Left half of a model buggy's rear gearbox. Origin on the differential's axis at the joint; x rearward, z up, y outward, in mm.

- Gears, 5 wide across the joint: tip radius 11 at (0, 0), 5.5 at (-14.8, 4.6), 4.75 at (-21.5, 11)
- Differential: radius 10.7 to y 5.4; bearing 7 x 11 x 3, y 5.7 to 8.7
- Top shaft bearing 4 x 7 x 2.5, y 3.2 to 5.7
- Idler pin: 2 mm, to y 6; its bearing 2 x 5 x 2, y 0.5 to 2.5
- Other half: lip 0.6 high, 0.475 wide, round rooms of radius 11.4, 6 and 5.2; M2 screws to y 7 at (-12, 13.5), (-20.5, -2.5), and (-30.2, 14.5) through a brace ending at y 3
- Feet at z -10.5, on blocks that start at x ±10.2; M2 screws from below, x ±12.7, y 4.7
- Chassis between those blocks: top at z -13
- Motor: 24 mm round, along y to y 23, axis at (-37.7, 0.1); slides up to 0.7 toward the top shaft
- Shock tower against x -1.4; M2 screw at y 4.2, z 16.5
- Loads: 0.1 N m on the top shaft; 84 N upward from the tower
- Grit; 30,000 a year

Three shafts have to stay parallel while the shock tower pulls on the same part, so the half is one stiff moulding in 30% glass-filled nylon.

Its walls are 1.3 mm and follow the three gears closely, which keeps grit out and the thickness even. Where a bearing needs more depth, a local boss provides it: the differential's stands out to y 9.5, and the top shaft's reaches inward to y 2.9. Seats are 0.03 mm under the bearings' size, with a lead-in, so the rings press in.

A rebate 0.8 mm deep takes the other half's lip, and so lines up the seats across the joint rather than leaving that to the screws. The idler pin's boss steps down to 3.2 mm at its end, so it touches only the bearing's inner ring.

Feet and tower lug are solid blocks on the outside. All screws form their own thread in 1.6 mm holes. Those for feet and tower lie across the mould's pull and are made by side pins.

The model, in FreeCAD:

```python
"""Left gear case. Outward, the brief's +y, is -y here."""

import FreeCAD as App
import Part
from FreeCAD import Vector
from math import acos, atan2, cos, degrees, hypot, radians, sin

SIDES = (-1, 1)
PILOT = 1.6  # holes for M2 thread-forming screws
PLAY = 0.2
PIN_D = 2
MR74 = (4, 7, 2.5)
MR117 = (7, 11, 3)
SEAT_GRIP = 0.03
LEAD_IN = 0.25
TOWER_PAD = 0.6
STANDOFF = 7
R_BLOCK_TOP = 18
FOOT = (12.7, 4.7)
R_SHOCK_X = 174
R_TOWER_X = R_SHOCK_X + STANDOFF + TOWER_PAD
R_TOWER_SCREW = (4.2, 45)
MODULE = 0.5
GEAR_W = 5
TOP_Z = 17
IDLER_Z = 20
DIFF_Z = 42
DIFF_X = 183
DIFF_H = 28.5
TOP = (-21.5, 11)
CASE_IN, CASE_OUT, CASE_BOSS = 5.7, 7, 9.5
LIP_W, LIP_H = 0.5, 0.6  # a lip on the right half enters a rebate in the left, and sets their bearing seats in line
CASE_SCREWS = [(-30.2, 14.5), (-12, 13.5), (-20.5, -2.5)]
OUTWARD = Vector(0, -1, 0)


def polar(at, r, angle):
    return at[0] + r * cos(radians(angle)), at[1] + r * sin(radians(angle))


def bearing_to(a, b):
    return degrees(atan2(b[1] - a[1], b[0] - a[0]))


def corner(a, b, across):
    """The angle between two sides of a triangle."""
    return degrees(acos((a * a + b * b - across * across) / (2 * a * b)))


def centres(z1, z2):
    return MODULE * (z1 + z2) / 2


IDLER = polar(TOP, centres(TOP_Z, IDLER_Z), bearing_to(TOP, (0, 0)) - corner(centres(TOP_Z, IDLER_Z), hypot(*TOP), centres(IDLER_Z, DIFF_Z)))


def crosswise(at, depth):
    """The point (x, z) at y = -depth."""
    return Vector(at[0], -depth, at[1])


def bar(a, b, r, depth, length):
    """A bar with round ends from a to b."""
    angle = bearing_to(a, b)
    a1, a2, a3 = [crosswise(polar(a, r, angle + turn), depth) for turn in (90, 180, 270)]
    b1, b2, b3 = [crosswise(polar(b, r, angle + turn), depth) for turn in (-90, 0, 90)]
    outline = Part.Wire([
        Part.Arc(a1, a2, a3).toShape(),
        Part.LineSegment(a3, b1).toShape(),
        Part.Arc(b1, b2, b3).toShape(),
        Part.LineSegment(b3, a1).toShape(),
    ])
    return Part.Face(outline).extrude(Vector(0, -length, 0))


def block(x, y, z):
    size = [b - a for a, b in (x, y, z)]
    return Part.makeBox(*size, Vector(x[0], y[0], z[0]))


def rod(at, depth, d, length):
    return Part.makeCylinder(d / 2, length, crosswise(at, depth), OUTWARD)


def bearing_seat(at, depth, d, width):
    lead_in = Part.makeCone(
        d / 2 + LEAD_IN, d / 2 - SEAT_GRIP, LEAD_IN + SEAT_GRIP,
        crosswise(at, depth), OUTWARD,
    )
    return rod(at, depth, d - SEAT_GRIP, width).fuse(lead_in)


rooms = [((0, 0), 11.4), (IDLER, 6), (TOP, 5.2)]
ear, *bosses = CASE_SCREWS

# outside
outside = [rod(at, 0, 2 * (r + 1.3), CASE_OUT) for at, r in rooms]
for at, to in zip(bosses, (TOP, IDLER)):
    outside.append(bar(at, to, 2.2, 0, CASE_OUT))
outside.append(bar(ear, TOP, 2.2, 3.1, CASE_OUT - 3.1))

foot = block((FOOT[0] - 3, FOOT[0] + 2.1), (-CASE_OUT, -2.5), (R_BLOCK_TOP - DIFF_H, -3))
tower = block((R_TOWER_X - DIFF_X - 5.5, R_TOWER_X - DIFF_X), (-CASE_OUT, -2), (10, R_TOWER_SCREW[1] - DIFF_H + 2.1))
outside += [foot, foot.mirror(Vector(0, 0, 0), Vector(1, 0, 0)), tower]
outside.append(rod((0, 0), 0, MR117[1] + 2.6, CASE_BOSS))
case = outside[0].multiFuse(outside[1:]).removeSplitter()

# rebate and gear rooms
for at, r in rooms:
    case = case.cut(rod(at, 0, 2 * (r + LIP_W), LIP_H + PLAY))
for at, r in rooms:
    case = case.cut(rod(at, 0, 2 * r, CASE_IN))
case = case.removeSplitter()

# bosses in the rooms
case = (
    case.fuse(rod(TOP, 2.9, 11, CASE_IN - 2.8))
    .fuse(rod(IDLER, GEAR_W / 2 + 0.6, 4.6, 2.7))
    .fuse(rod(IDLER, GEAR_W / 2 + PLAY / 2, 3.2, 1))
    .removeSplitter()
)

# idler pin, bearings and shafts
case = (
    case.cut(rod(IDLER, 0, PIN_D + 0.05, 6.1))
    .cut(bearing_seat(TOP, 2.9, MR74[1], CASE_IN - 2.9))
    .cut(rod(TOP, 0, 5.8, CASE_OUT))
    .cut(bearing_seat((0, 0), CASE_IN, MR117[1], MR117[2]))
    .cut(rod((0, 0), 0, MR117[1] - 1.4, CASE_BOSS))
)

# screw holes
for at in CASE_SCREWS:
    case = case.cut(rod(at, 0, PILOT, CASE_OUT))
for e in SIDES:
    case = case.cut(Part.makeCylinder(PILOT / 2, 4.8, Vector(e * FOOT[0], -FOOT[1], R_BLOCK_TOP - DIFF_H)))
tower_hole = Part.makeCylinder(
    PILOT / 2, 5.5,
    Vector(R_TOWER_X - DIFF_X, -R_TOWER_SCREW[0], R_TOWER_SCREW[1] - DIFF_H), Vector(-1, 0, 0),
)

result = case.cut(tower_hole).removeSplitter()
Part.show(result)
```
